Under each rotor of a spraying drone, a round pod with a motor controller must be closed against spray, and the closure also carries the nozzle's stalk. With the pod's mouth as datum, on the rotor's axis, the pod has a 117.8 mm bore behind a lead-in 1.6 mm deep, and four M3 columns at radius 52.5 on the diagonals, ending 4.2 mm inside. The stalk is a 22 mm tube that hangs on the axis from 13 mm below the mouth. A 6 mm hose arrives from the arm's side, 7.3 mm below the mouth, and has to go down the stalk without entering the controller's room, which must breathe as it warms and cools. Allow a 20 N knock at the nozzle, 252 mm below the mouth; 6,000 a year.

Seal, stalk holder and hose guide in one piece, 6,000 times a year, means a moulding. PA6-GF30 is stiff enough to take knocks with walls of 1.8 mm.

A 2 mm O-ring sits on a 114.6 mm spigot. The bore leaves (117.8 - 114.6) / 2 = 1.6 mm, a squeeze of about 20 %. A shoulder behind the ring pushes it past the lead-in.

The stalk's boss is 32 mm deep, with four cross holes for rivets, and its draft is filled with adhesive. The knock acts 252 mm below the rim, 20 N x 0.252 m = 5.0 N m, so a collar and ten ribs carry it out to the rim.

The hose runs in a groove that is open below. Inside, the groove is a closed tunnel and the collar has a roof, so a leak drips out instead of reaching the controller. A 3 mm hole in the floor is left for a membrane vent. Most inside corners are rounded, 0.9 mm at the walls and 0.4 at the ribs.

CAD program (build123d, mm):

```python
"""Pod cover. On the rotor's axis, z = 0 lies 29 mm above the pod's mouth; z points up, and the arm lies toward -x."""

import math
from collections import namedtuple
from build123d import *

CLEAR_D = {3: 3.4, 4: 4.5, 5: 5.5, 6: 6.6}  # ISO 273 medium
POD_D = 122
POD_BOTTOM = -29
POD_LEAD_IN = 1.6
HOSE_D = 6
COVER_SEAT, COVER_PAD, COVER_SCREW_R, COVER_FLOOR = -24.8, 5.4, 52.5, -42.5
COVER_SPIGOT_D = 114.6
COVER_SHOULDER_D = 117
COVER_SHOULDER_Z = POD_BOTTOM + POD_LEAD_IN  # the shoulder pushes the ring past the lead-in, where it is squeezed by 19 %
HOSE_GROOVE, HOSE_RUN_Z = 7.6, -36.3  # it runs on under the cover, in a groove that is open below
BREATHER_X, BREATHER = 36, (3, 10, 0.4)  # the last: hole, across, thick
COVER_WALL, COVER_RIBS, COVER_RIB_T, COVER_RIB_TOP = 1.8, 12, 1.5, -30
COVER_BLEND, COVER_ROOT = 0.9, 0.4  # radii of the walls' inside corners, and at the roots of ribs and shoulders
STALK_D = 22
STALK_TOP = -42
BOSS_END = -74
STALK_RIVET_Z = -67
RIVET_HOLE = 3.3
UP, DOWN = (Align.CENTER, Align.CENTER, Align.MIN), (Align.CENTER, Align.CENTER, Align.MAX)
Drilling = namedtuple("Drilling", "at along d depth tap tap_depth", defaults=(0, 0))


def sin(degrees):
    return math.sin(math.radians(degrees))


def cos(degrees):
    return math.cos(math.radians(degrees))


def polar(r, angle):
    return r * cos(angle), r * sin(angle)


def section(points, axis="Z"):
    """The half section of a round piece, as (diameter, place along the axis); a third number rounds that corner."""
    plane = {"Z": Plane.XZ, "X": Plane.YX, "Y": Plane.XY}[axis]
    with BuildSketch(plane) as sketch:
        Polygon(*[(d / 2, along) for d, along, *radius in points], align=None)
        for d, along, radius in (point for point in points if len(point) > 2):
            fillet(sketch.vertices().sort_by_distance((d / 2, along, 0))[0], radius)
    return sketch.sketch


def drill(holes):
    sizes = [(hole, hole.d, hole.depth) for hole in holes] + [(hole, hole.tap, hole.tap_depth) for hole in holes if hole.tap]
    for size in dict.fromkeys(size[1:] for size in sizes):
        with Locations(*[Plane(hole.at, z_dir=hole.along) for hole, d, depth in sizes if (d, depth) == size]):
            Cylinder(size[0] / 2, size[1], align=UP, mode=Mode.SUBTRACT)


def lying_in(edges, plane):
    return [edge for edge in edges if all(abs(plane.to_local_coords(edge @ t).Z) < 0.001 for t in (0, 0.4, 1))]


COVER_XY = [polar(COVER_SCREW_R, 45 + 90 * k) for k in range(4)]
COVER_RIM, COVER_BACK = (POD_D - 2, POD_BOTTOM - 0.2), COVER_BLEND + COVER_WALL
COVER_SPIGOT = [(COVER_SPIGOT_D - 0.1, COVER_SEAT, COVER_ROOT), (COVER_SPIGOT_D, COVER_SHOULDER_Z, COVER_ROOT), (COVER_SHOULDER_D, COVER_SHOULDER_Z), (COVER_SHOULDER_D + 0.1, COVER_RIM[1], COVER_ROOT)]
COVER_SKIN = [*COVER_SPIGOT, COVER_RIM, (POD_D - 2.2, POD_BOTTOM - 1.8), (111, POD_BOTTOM - 3.4, COVER_BLEND), (108, COVER_FLOOR + 3.5, COVER_BACK), (98, COVER_FLOOR, COVER_BACK),
              (32, COVER_FLOOR, COVER_BLEND), (STALK_D + 5.6, COVER_FLOOR - 2.4, COVER_BLEND), (STALK_D + 4.6, BOSS_END)]
COVER_INSIDE = [(COVER_SPIGOT_D - 3.4, COVER_SEAT), (COVER_SPIGOT_D - 3.6, POD_BOTTOM, COVER_BLEND), (107.4, POD_BOTTOM - 2), (104.6, COVER_FLOOR + 4.6, COVER_BLEND), (97, COVER_FLOOR + COVER_WALL, COVER_BLEND),
                (26, COVER_FLOOR + COVER_WALL), (23, STALK_TOP + 2), (0, STALK_TOP + 2)]
RIVET_WAYS = ((1, 0, 0), (0, 1, 0), (-1, 0, 0), (0, -1, 0))
GROOVE_TOP, GROOVE_END = HOSE_RUN_Z + HOSE_GROOVE / 2, -STALK_D / 2 - 3.2
COVER_HOLES = [Drilling((x * STALK_D, y * STALK_D, STALK_RIVET_Z), (-x, -y, 0), RIVET_HOLE, STALK_D - 5) for x, y, z in RIVET_WAYS] + [Drilling((GROOVE_END, 0, HOSE_RUN_Z), (1, 0, 0), HOSE_D + 1, 8)]


def cover_recesses():
    """The hose's groove, and the notches for the screw heads."""
    with BuildPart() as groove:
        with Locations((GROOVE_END, 0, GROOVE_TOP)):
            Box(POD_D / 2, HOSE_GROOVE, 14, align=(Align.MAX, Align.CENTER, Align.MAX))
        draft(groove.faces().filter_by(Axis.Z, reverse=True), Plane.XY.offset(GROOVE_TOP), 1)
        fillet(groove.edges().sort_by(Axis.Z)[4:], COVER_BLEND)
    with BuildPart() as notches:
        with BuildSketch(Plane.XY.offset(COVER_SEAT - COVER_PAD)):
            with PolarLocations(COVER_SCREW_R, 4, 45):
                SlotCenterPoint((6, 0), (0, 0), 6.6)
        extrude(amount=-14, taper=-1)
        fillet(notches.edges().group_by(Axis.Z)[-1], COVER_ROOT)
    return [groove.part, notches.part]


def cover_moulding():
    with BuildPart() as pads:
        with Locations(*[(x, y, COVER_SEAT) for x, y in COVER_XY]):
            Cone(5.6, 5.2, COVER_SEAT - COVER_FLOOR, align=DOWN)
        with BuildSketch(Plane.XY.offset(COVER_FLOOR)):  # a collar and ribs carry a knock on the stalk out to the rim
            Circle(STALK_D / 2)
            with PolarLocations(0, COVER_RIBS - 2, 1.5 * 360 / COVER_RIBS - 180, 360 - 2 * 360 / COVER_RIBS):  # the tunnel stands for the other two
                Rectangle(COVER_SPIGOT_D / 2, COVER_RIB_T, align=(Align.MIN, Align.CENTER))
        extrude(amount=COVER_RIB_TOP - COVER_FLOOR, taper=0.6)
        with BuildSketch(Plane.XY.offset(COVER_FLOOR)):  # the tunnel over the hose's groove
            Rectangle(POD_D / 2, HOSE_GROOVE + 2 * COVER_WALL + 0.4, align=(Align.MAX, Align.CENTER))
        extrude(amount=GROOVE_TOP + COVER_WALL - COVER_FLOOR, taper=1)
        revolve(section([(0, COVER_SEAT), (COVER_SPIGOT_D - 2, COVER_SEAT), (COVER_SPIGOT_D - 2, POD_BOTTOM - 1), (109, POD_BOTTOM - 3), (106, COVER_FLOOR + 4), (97.5, COVER_FLOOR + 1), (0, COVER_FLOOR + 1)]), Axis.Z, mode=Mode.INTERSECT)
    with BuildPart() as cover:
        revolve(section([*COVER_SKIN, (STALK_D + 0.9, BOSS_END), (STALK_D + 0.25, STALK_TOP), (0, STALK_TOP), *COVER_INSIDE[::-1]]), Axis.Z)
        add(pads.part)
        fillet(lying_in(cover.edges(Select.NEW), Plane.XY.offset(COVER_FLOOR + COVER_WALL)), COVER_ROOT)
        roof = COVER_RIB_TOP - COVER_WALL  # the collar is roofed, so that the stalk has no way into the controller's room
        revolve(section([(0, COVER_FLOOR), (STALK_D - 3.6, COVER_FLOOR), (STALK_D - 4, roof, COVER_BLEND), (0, roof)]), Axis.Z, mode=Mode.SUBTRACT)
        add(cover_recesses(), mode=Mode.SUBTRACT)
        drill([Drilling((x, y, COVER_SEAT), (0, 0, -1), CLEAR_D[3], COVER_PAD) for x, y in COVER_XY] + [Drilling((BREATHER_X, 0, COVER_FLOOR), (0, 0, 1), BREATHER[0], COVER_WALL)])
    return cover.part


with BuildPart() as cover:
    add(cover_moulding())
    drill(COVER_HOLES)

result = cover.part
```
